Design the stiff part of a bearing seal. It closes most of the gap between a fixed outer ring and a turning inner one, and a rubber lip is bonded to its inner edge. Axial positions are from the ball row.

- The outer ring has a 64.8 mm recess with a shoulder at 7.2 mm. A 65.8 mm groove runs from 7.2 to 9.2 mm, and the ring ends at 10 mm.
- The turning shoulder is 46.8 mm in diameter, and the rubber needs room to flex next to it.
- A spinning shield, 63.2 mm in diameter, reaches in to 8.7 mm near its rim.
- The ball cage comes out to 6.56 mm.
- Grease behind the seal may reach about 0.65 bar before it escapes.
- It is fitted once, with a small press, and not removed.
- Needed: 40,000 a year.

At 0.65 bar the grease pushes with at most 0.065 × π/4 × (65.8² − 46.8²) = 110 N, so thin sheet will do. The carrier is a shallow cup drawn from 0.5 mm DC01 and phosphated so that the rubber bonds.

The floor rests on the shoulder at 7.2 mm, which keeps it 0.64 mm off the cage and 1 mm off the spinning shield. The rim points outward and ends at 9.2 mm. The cup is drawn small enough to enter the 64.8 mm recess; a press then rolls the rim out to 65.8 mm in the groove. There it stands 0.5 mm behind the ledge on each side and needs no other fixing. Set like this, its inside is 64.8 mm, which leaves the shield 0.8 mm all round.

The bore is pierced at 51.6 mm. That leaves 2.4 mm to the turning shoulder for the rubber.

The model, in FreeCAD:

```python
"""Seal carrier. A steel cup, as set: its rim is rolled out into the outer ring's groove, between shoulder and ledge."""

import math

import FreeCAD as App
import Part
from FreeCAD import Vector

RECESS_Z = 7.2
SEAL_GROOVE_D, SEAL_GROOVE_W = 65.8, 2
SHEET_T = 0.5
BEND_R = 1
CARRIER_BORE = 51.6


def drawn_ring(start, corner, end):
    """A ring of sheet, from the corners (r, z) of its middle line."""
    bore, face = start
    rim, top = end
    half = SHEET_T / 2
    bend_x = corner[0] - BEND_R - half
    bend_z = corner[1] + BEND_R + half

    def bend_point(radius, angle):
        a = math.radians(angle)
        return Vector(bend_x + radius * math.cos(a), 0, bend_z + radius * math.sin(a))

    inner = [bend_point(BEND_R, a) for a in (-90, -45, 0)]
    outer = [bend_point(BEND_R + SHEET_T, a) for a in (0, -45, -90)]
    bore_low = Vector(bore, 0, face - half)
    bore_high = Vector(bore, 0, face + half)
    rim_in = Vector(rim - half, 0, top)
    rim_out = Vector(rim + half, 0, top)

    profile = Part.Wire([
        Part.LineSegment(bore_low, bore_high).toShape(),
        Part.LineSegment(bore_high, inner[0]).toShape(),
        Part.Arc(*inner).toShape(),
        Part.LineSegment(inner[2], rim_in).toShape(),
        Part.LineSegment(rim_in, rim_out).toShape(),
        Part.LineSegment(rim_out, outer[0]).toShape(),
        Part.Arc(*outer).toShape(),
        Part.LineSegment(outer[2], bore_low).toShape(),
    ])
    return Part.Face(profile).revolve(Vector(0, 0, 0), Vector(0, 0, 1), 360)


def carrier_line():
    rim, face = (SEAL_GROOVE_D - SHEET_T) / 2, RECESS_Z + SHEET_T / 2
    return (CARRIER_BORE / 2, face), (rim, face), (rim, RECESS_Z + SEAL_GROOVE_W)


result = drawn_ring(*carrier_line())
Part.show(result)
```
